This plate closes the underside of a battery tug's rear side pod, 80 mm above the ground. Positions are in mm: x from the tug's centreline, y from its nose.

- Butts against the side plate at x 1,022 and the tail plate at y 2,102.
- Walls stand on it: bay wall x 388 to 400, ending at y 1,725; step wall y 1,713 to 1,725, out to x 715; mouth wall x 508 to 518, from y 1,725 back; arch wall y 1,766 to 1,778, from x 715 out.
- Leaves free the bay inside x 508 behind y 1,725, and the wheel's room outside x 715 ahead of y 1,766.
- Carries a 1.8 kg inverter on four M6 screws at x 770 ± 83, y 1,915 ± 63, reached only from above.
- Sees rain and scrapes.
- 80 a year, half of them for the left side.

The walls settle the outline; what remains is how to make it stiff, weldable and the same for both sides. I cut it from one 10 mm plate of S355 by laser. The plate runs right under the bay, step, mouth and arch walls, so each stands on it, and it stops square against the side and tail plates. The mouth and arch walls, and the step wall from x 518 out, get a fillet weld inside the pod. From x 388 to 508 the plate is a strip 12 mm wide, flush with the step wall and the bay wall's end, and leaves no ledge for a fillet; there a bead along the flush seam, front and back, closes the joint.

The inverter weighs almost nothing. Thickness matters for scrapes and for threads: 10 mm gives an M6 screw more than one diameter of thread, so no nuts are needed underneath, where nobody can reach. The holes are tapped right through and the plate has no bends, so turning it over gives the left-hand floor.

The outline's edges get a 0.3 mm chamfer on both faces, because hands meet them. Paint goes on with the welded chassis.

The model, in FreeCAD:

```python
"""Rear floor."""

import FreeCAD as App
import Part
from FreeCAD import Vector

SIDES = (1, -1)
EDGE_BREAK = 0.3
LENGTH = 2120
HALF = 1040
LID_T = 3
LID_GAP = 5
STEP_Y = 1725
SKIN = 10
WALL = 12
THICK = 20
SET_IN = LID_T + LID_GAP
INSIDE, TAIL = HALF - SET_IN - SKIN, LENGTH - SET_IN - SKIN
BAY, MOUTH = 388, 508
AXLE_Y = 1578
DRIVE_HALF = 188
DRIVE_X = 735
WHEEL_BOX_X = DRIVE_X - THICK
WHEEL_BOX_END = AXLE_Y + DRIVE_HALF
INVERTER_AT = (770, 1915)
INVERTER_SCREWS = [(s * 83, t * 63) for t in SIDES for s in SIDES]


def outline(corners):
    """A face through corners (x, y)."""
    points = [Vector(x, y, 0) for x, y in corners]
    return Part.Face(Part.makePolygon(points + points[:1]))


def break_edges(p, t, size):
    """Chamfers the cut edges of sheet t thick on both its faces; a size of 0 leaves the piece as it is cut."""
    if not size:
        return p
    return p.makeChamfer(size, [e for e in p.Edges if abs(e.Length - t) > 0.01])


def bore(p, d, points, start=-1, end=100):
    return p.cut([Part.makeCylinder(d / 2, end - start, Vector(x, y, start)) for x, y in points])


p = outline([(BAY, STEP_Y - WALL), (WHEEL_BOX_X, STEP_Y - WALL), (WHEEL_BOX_X, WHEEL_BOX_END), (INSIDE, WHEEL_BOX_END), (INSIDE, TAIL), (MOUTH, TAIL),
             (MOUTH, STEP_Y), (BAY, STEP_Y)]).extrude(Vector(0, 0, SKIN))
p = break_edges(p, SKIN, EDGE_BREAK)
p = bore(p, 6, [(INVERTER_AT[0] + x, INVERTER_AT[1] + y) for x, y in INVERTER_SCREWS])

result = p
Part.show(result)
```
